Below the turning fork of a trolley caster, a second row of balls keeps the fork from tipping and from dropping off when the trolley is lifted. Please design the fixed part that those balls run on.

Depths are below the caster's mounting face. The balls are 4 mm, a full row at 13.2 mm radius, with centres 12.0 mm deep. A kingpin holds your part: its 15 mm collar bears on the top at 12.7 mm, and its 10 mm tail passes through and is spread to 14 mm underneath. The fork's underside bulges down to 11.2 mm deep at 17 mm radius, and its skirt closes in at 20.7 mm radius. Stay above 18 mm deep, because the wheel runs below.

The load is 284 N on one side of the row, and its place moves round as the caster swivels. The swivel is greased and used indoors. Yearly need: 200,000.

The part is a small ring that needs a hard, even track and a flat seat. Pressing both into one round blank of 2 mm S355 does that quickly at this volume. It is then case hardened for the balls and zinc plated.

The track is a groove of 2.1 mm radius at 13.2 mm from the axis, slightly wider than the 2 mm radius of the balls, so they roll on its floor without wedging. Inside it the sheet stays flat out to about 9 mm radius. That gives the pin's collar above and its spread end below a full seat, so the cup sits square and the track runs true.

The outside is 33 mm across. The edge ends just past the groove's outer wall, where the sheet is almost level again, about 1.6 mm under the fork's bulge and 4 mm inside its skirt. The 10 mm hole is pierced after pressing, which keeps it round and central to the track.

The model, in OpenSCAD:

```openscad
// Race cup, in its place on the caster: z runs up from the floor, and the mounting face is at z = HEIGHT.

$fn = 96;

HEIGHT = 93;
WHEEL_R = 37.5;
TRACK_R = 2.1;
LOWER_R = 13.2;
LOWER_Z = 81;
TAIL_D = 10;
CUP_T = 2;
CUP_D = 33;
SEAT_Z = 80.3;
CUP_FACE = [[0, SEAT_Z], [10.3, SEAT_Z, 3.6], [LOWER_R, LOWER_Z - 2.7, TRACK_R], [16.1, SEAT_Z, 3.6], [CUP_D, SEAT_Z]];
ARC_STEPS = 16;

function heading(p, q) = atan2(q.y - p.y, q.x - p.x);

// The arc that rounds corner p, between the headings a and b.
function corner_arc(p, a, b) =
    let (
        radius = p[2],
        side = sign(b - a),
        reach = radius * tan(abs(b - a) / 2),  // from the corner to where its arc begins
        centre = [p.x, p.y] - reach * [cos(a), sin(a)] + side * radius * [-sin(a), cos(a)]
    )
    [for (i = [0 : ARC_STEPS])
        let (h = a + (b - a) * i / ARC_STEPS)
        centre + side * radius * [sin(h), -cos(h)]];

// Half the section of what lies under a round pressing's top face, or under the face `sink` below it.
module round_form(face, sink = 0) {
    last = face[len(face) - 1];
    offset(delta = -sink)
        polygon(concat(
            [[0, 0], face[0]],
            [for (i = [1 : len(face) - 2])
                each corner_arc(face[i], heading(face[i - 1], face[i]), heading(face[i], face[i + 1]))],
            [last, [last.x, 0]]
        ));
}

module cup() {
    rotate_extrude()
        intersection() {
            translate([TAIL_D / 2, WHEEL_R])
                square([(CUP_D - TAIL_D) / 2, HEIGHT - WHEEL_R]);
            difference() {
                round_form(CUP_FACE);
                round_form(CUP_FACE, CUP_T);
            }
        }
}

cup();
```
